Two parallel steel rails, 25.4 mm wide, 38.1 high and 1.5 in the wall, run the length of a small delivery vehicle with their centres 400 mm apart; this cross member stands between them, with its top flush with theirs, and holds them parallel. When the laden vehicle stands across a 10° slope, about 620 N passes sideways from rail to rail, and the joint is outdoors all year. A 25 mm cable loom runs lengthwise under the middle of one of the two members in each vehicle, in a clip whose single 5.3 mm hole lies 18 mm to the side of the loom's axis; 400 members are needed a year.

The rails leave 400 − 25.4 = 374.6 mm between them, so that is the length, sawn square for welding. I use S235 box tube, 25.4 x 25.4 x 1.2 mm: it welds readily to the rails, and a closed section also resists their twisting. The sideways load is small, 620 N on about 115 mm², or 5 MPa.

With its top flush, the tube ends 12.7 mm above the rails' lower edge, which leaves room for a weld along its underside too.

The loom clip takes a 4.8 mm tapping screw. Its 3.7 mm pilot hole sits 18 mm from the middle and goes through the lower wall only, so the top stays closed to water. Both members get the hole, although only one carries a clip: that keeps one part and one drilling jig. Powder coat follows after welding.

The model, in CadQuery:

```python
"""Rail tie."""

import cadquery as cq

SHEET_SCREW_PILOT = 3.7
TUBE = 25.4
TUBE_WALL = 1.2
TUBE_R = 2.4  # outside radius of a box tube
RAIL_X = 200
CLIPS = {5: 11.5, 25: 18}  # P-clips: bore, and its distance from the screw
LOOM_D = 25


def tube(w, h, wall, length):
    """Box tube along x, w across y and h high."""
    bore = (
        cq.Workplane("XY")
        .box(length, w - 2 * wall, h - 2 * wall)
        .edges("|X")
        .fillet(TUBE_R - wall)
    )
    return cq.Workplane("XY").box(length, w, h).edges("|X").fillet(TUBE_R).cut(bore)


ONE_WALL = 6  # drill depth that opens the near wall only
TIE = (TUBE, TUBE, TUBE_WALL, 2 * RAIL_X - TUBE)

pilot = (
    cq.Workplane("XY", origin=(CLIPS[LOOM_D], 0, -TUBE / 2))
    .circle(SHEET_SCREW_PILOT / 2)
    .extrude(ONE_WALL)
)

result = tube(*TIE).cut(pilot)
```
